A pool robot needs lift high up on both sides, so that it turns upright in water. One such piece sits under each flank of the shell.

Datum: midway between two round screw wells, 2 mm above their lower ends; x outward, y from well to well, z up.

- The wells stand at y = ±73.5. They are 14.1 mm across at z = 0 and widen upward by 1° a side.
- The piece must hold between them by itself and go in from below.
- Room: x from -15 to +43 at z = 0, narrowing to +25 at z = 38; z up to 40.
- A 5.8 mm cable runs along y at x = -11.2, z = 3 to 4, on one side of the robot. Both sides must use the same piece.
- Net lift at least 1.6 N.
- Chlorinated water down to 5 m, 6 to 40 °C.
- Needed: 120,000 a year.

Lift without a seam that could leak calls for closed-cell foam, expanded in a shut mould. At 60 kg/m³ the block of about 199 cm³ lifts 0.199 × 0.94 × 9.81 = 1.8 N.

It fills the length between the wells. A round hollow in each end is 0.4 to 0.5 mm smaller in diameter than the well and lies 0.8 mm farther out, at y = ±74.3, to squeeze the foam so that it holds without glue or screws. On the wells' own axes the hollows would squeeze it by only 0.4 mm over a length of 133 mm, and it might hang loose: moulded foam varies by 0.5 to 1%, which is 0.7 to 1.3 mm. Set farther out, they squeeze it by 0.4 + 2 × 0.8 = 2.0 mm, of which at least 0.7 mm is left in the shortest piece. The hollows widen upward with the wells.

The outer side slopes inward toward the top, as the shell does, and the block is 38 mm tall. A chamfer along the lower inner edge passes the cable with about 0.8 mm to spare. It runs the full length, so the piece can be turned half round and used on the other side as well. How much the foam shrinks at 5 m is to be tested.

The part in CadQuery (millimetres):

```python
"""Float. Closed foam high up under the shell, which rights the robot. Its origin lies midway between the two wells that wedge it."""

import cadquery as cq

DRAFT = 1
POSTS, POST_Z = [(s * 123, y) for s in (-1, 1) for y in (-55, 92)], 150  # the screw wells of both sides, in the robot's own frame: their axes (x, y), and the height of their lower ends
FLOAT_Z = (POST_Z + 2, 190)
FLOAT_GRIP = 0.8  # how much farther out than the wells the hollows lie, so that even the shortest piece is squeezed

half = (POSTS[1][1] - POSTS[0][1]) / 2
tall = FLOAT_Z[1] - FLOAT_Z[0]

# What is cut off along the lower inner edge, to make way for the cable.
float_chamfer = (
    cq.Workplane("XZ")
    .polyline([(-2, -1), (-15, 14), (-60, 14), (-60, -1)])
    .close()
    .extrude(130, both=True)
)

side = (
    cq.Workplane("XZ")
    .polyline([(-30, -1), (34, -1), (17, tall + 1), (-30, tall + 1)])
    .close()
    .extrude(120, both=True)
)

wells = (
    cq.Workplane("XY", origin=(0, 0, -1))
    .pushPoints([(0, s * (half + FLOAT_GRIP)) for s in (-1, 1)])
    .circle(13.6 / 2)
    .extrude(tall + 2, taper=-DRAFT)
)

foam = (
    cq.Workplane("XY", origin=((38 - 14) / 2, 0, 0))
    .placeSketch(cq.Sketch().rect(38 + 14, 2 * (half - 1)).vertices().fillet(3))
    .extrude(tall, taper=2)
    .intersect(side)
    .cut(float_chamfer)
    .cut(wells)
)

result = foam
```
